This link keeps a palletizing robot's wrist level. It joins a rocker at the elbow to a horn on the wrist, with pins 1,380 mm apart, and rides along with the forearm, so every kilogram costs drive torque.

Each pin is overhung: from the left at the elbow, from the right at the wrist. The two supporting faces lie in planes 76 mm apart, and the link runs between them. Each pin carries two taper bearings, 62 mm outside, in a stack 42 mm long that starts 13 mm from the supporting face. A 55 mm seal, 7 mm wide, sits before them. A cover with four M5 screws on a 75 mm circle closes the far side; its spigot and shim need 18 mm.

The steady pull is 5.9 kN with 180 kg on the tool and the forearm 20° up. Allow 12 kN either way in hard stops. 300 a year.

Strength is easy here, so low mass leads. Aluminium A356, sand-cast flat with cored eyes, needs only a pattern and a core box.

The bar is 62 mm deep and 50 mm wide. Four recesses in each side leave a 22 mm web between 12 mm rims, and about 2,100 mm² of section: 12 kN gives 6 MPa. As a pinned strut it would buckle only above 100 kN. Cross ribs part the recesses, and the bar flares into the eyes with 150 mm radii.

The eyes are 114 mm across and 70 mm wide, which leaves 3 mm on each side. Each has a 62 mm seat 60 mm deep, and a 10 mm lip that holds the seal. The two eyes open to opposite sides, because the pins come from opposite sides. The link lies cornerwise on the table, and each clamping faces both eyes and bores one of the bearing seats. Turned over, the link rests on the two faces just milled, which keeps the seats parallel. The seats are fine-bored to N7, as aluminium would clog a grinding wheel.

The part in CadQuery (millimetres):

```python
"""Straight link. The elbow's pin lies on the y axis, and x runs to the wrist's pin; the supporting faces are at y = 38 (elbow) and y = -38 (wrist)."""

import math
import cadquery as cq

PITCH = {3: 0.5, 4: 0.7, 5: 0.8, 6: 1, 8: 1.25, 10: 1.5, 12: 1.75, 16: 2, 20: 2.5}
LEAD_IN = 0.8
GRIP = 0.03  # comes off every bearing seat: N7

FOREARM = 1380
LINK_BEARING = (35, 62, 18)
LINK_SEAL = (40, 55, 7)
EYE_D = 114
EYE_W = 70
EYE_LIP = 10
CAP_CIRCLE = 75
CAP_SCREW, CAP_THREAD = 5, 15

ROD_W, ROD_DEPTH, ROD_WEB, ROD_RIM, ROD_RIB, ROD_BAYS, ROD_PLAIN = 50, 62, 22, 12, 26, 4, 95
ROD_FLARE = 150


def rod_bar():
    """The tapered bar, which runs into its round eyes with fillets."""
    r, h = (EYE_D - 6) / 2, ROD_DEPTH / 2
    rise = h + ROD_FLARE
    reach = math.sqrt((r + ROD_FLARE) ** 2 - rise**2)
    px, pz = reach * r / (r + ROD_FLARE), rise * r / (r + ROD_FLARE)
    half = math.atan2(reach, rise) / 2
    mx, mz = reach - ROD_FLARE * math.sin(half), rise - ROD_FLARE * math.cos(half)
    return (
        cq.Workplane("XZ")
        .moveTo(reach, h)
        .lineTo(FOREARM - reach, h)
        .threePointArc((FOREARM - mx, mz), (FOREARM - px, pz))
        .threePointArc((FOREARM + r, 0), (FOREARM - px, -pz))
        .threePointArc((FOREARM - mx, -mz), (FOREARM - reach, -h))
        .lineTo(reach, -h)
        .threePointArc((mx, -mz), (px, -pz))
        .threePointArc((-r, 0), (px, pz))
        .threePointArc((mx, mz), (reach, h))
        .close()
        .extrude(ROD_W / 2, both=True, taper=3)
        .faces("<Y or >Y")
        .edges()
        .fillet(5)
    )


def rod_recesses():
    """The recesses between the ribs, on the +y side."""
    bay = (FOREARM - 2 * ROD_PLAIN) / ROD_BAYS
    pockets = (
        cq.Sketch()
        .rarray(bay, 1, ROD_BAYS, 1)
        .rect(bay - ROD_RIB, ROD_DEPTH - 2 * ROD_RIM)
        .reset()
        .vertices()
        .fillet(12)
    )
    return (
        cq.Workplane("XZ", origin=(FOREARM / 2, ROD_W / 2 + 1, 0))
        .placeSketch(pockets)
        .extrude((ROD_W - ROD_WEB) / 2 + 1, taper=20)
    )


def eye_boss():
    return (
        cq.Workplane("XY")
        .polyline([
            (0, -EYE_W / 2),
            (EYE_D / 2 - 1, -EYE_W / 2),
            (EYE_D / 2, 0),
            (EYE_D / 2 - 1, EYE_W / 2),
            (0, EYE_W / 2),
        ])
        .close()
        .revolve(360, (0, 0, 0), (0, 1, 0))
    )


def bearing_eye():
    """The bearing and seal seats and the cap's tapped holes, with the bearing's mouth toward -y."""
    bearing, seal = (LINK_BEARING[1] - GRIP) / 2, LINK_SEAL[1] / 2
    face, floor = EYE_W / 2, EYE_W / 2 - EYE_LIP
    seats = (
        cq.Workplane("XY")
        .polyline([
            (0, -face),
            (bearing + LEAD_IN, -face),
            (bearing, -face + LEAD_IN),
            (bearing, floor),
            (seal, floor),
            (seal, face - LEAD_IN),
            (seal + LEAD_IN, face),
            (0, face),
        ])
        .close()
        .revolve(360, (0, 0, 0), (0, 1, 0))
    )
    pitch = PITCH[CAP_SCREW]
    core = round(CAP_SCREW - pitch + 0.001, 1)
    mouths = cq.Workplane("XZ", origin=(0, -face, 0)).polarArray(CAP_CIRCLE / 2, 45, 360, 4)
    threads = mouths.circle(CAP_SCREW / 2).extrude(-CAP_THREAD)
    drilled = mouths.circle(core / 2).extrude(-(CAP_THREAD + 3 * pitch))
    return seats.union(threads.union(drilled))


recesses = rod_recesses()
boss = eye_boss()
eye = bearing_eye()

link = (
    rod_bar()
    .cut(recesses)
    .cut(recesses.mirror("XZ"))
    .union(boss)
    .union(boss.translate((FOREARM, 0, 0)))
    .cut(eye)
    .cut(eye.rotate((0, 0, 0), (0, 0, 1), 180).translate((FOREARM, 0, 0)))
)

result = link
```
